The mast rollers of a stacker take the load front to back. Something must also keep the moving frames from rattling sideways, and that is this part. It sits on the end of each roller's steel stub and slides on the steel rail.

From the stub's end face: the rail is 6 away. The stub has a socket, 20 in diameter and 8 deep, with an M6 thread in its middle. The roller's outer ring turns around the stub's end, stands 3 proud of it, and has a 46 opening.

Sideways play must be set to 0.3 at assembly with 0.5 shims. The side force reaches about 1 kN, at 50 mm/s, on rails that may be dry and dusty. No metal may touch the rail as the part wears. There are eight on a truck, so 3,200 a year.

Dry sliding on steel at low speed suits acetal, which needs no grease to gather dust. The pad is a simple round piece, turned from rod.

Its 40 face clears the roller's 46 opening. With the screw's recess and the edge's chamfer taken out, 1,100 mm² carries 1 kN at 0.9 MPa. The face part is 5.2 thick. With a 0.5 shim below it, that leaves 0.3 to the rail.

A 19.8 shank, 8 long, sits in the socket and takes any drag, so the screw doesn't. The pad is held by an M6 button screw that clamps a steel sleeve instead of the plastic, which would creep and let the screw go loose. The 9.2 bore clears that 9 mm sleeve. An 11 counterbore, 7 deep, sinks the screw's head more than 2 below the face, so the pad can wear by that much before steel meets steel.

The model, in CadQuery:

```python
"""Side pad. The shank's end lies on z = 0, and z rises toward the rail. With the 0.5 shim on the socket's floor, the stub's end face lies at z = 7.5."""

import cadquery as cq

STUB_SOCKET = (20, 8)
PAD_T = 5.2
PAD_SINK = 7
PAD_SLEEVE = (6.4, 9, 8)
EDGE = 0.5

PAD = [(STUB_SOCKET[0] - 0.2, STUB_SOCKET[1]), (40, PAD_T)]
PAD_HOLE, PAD_COUNTERBORE = PAD_SLEEVE[1] + 0.2, (11, PAD_SINK)

(shank_d, shank_l), (head_d, head_l) = PAD

shank = cq.Workplane("XY").circle(shank_d / 2).extrude(shank_l).faces("<Z").edges().chamfer(EDGE)
head = (
    cq.Workplane("XY")
    .workplane(offset=shank_l)
    .circle(head_d / 2)
    .extrude(head_l)
    .edges("%CIRCLE")
    .chamfer(EDGE)
)

pad = shank.union(head).faces(">Z").workplane().cboreHole(PAD_HOLE, *PAD_COUNTERBORE)

result = pad
```
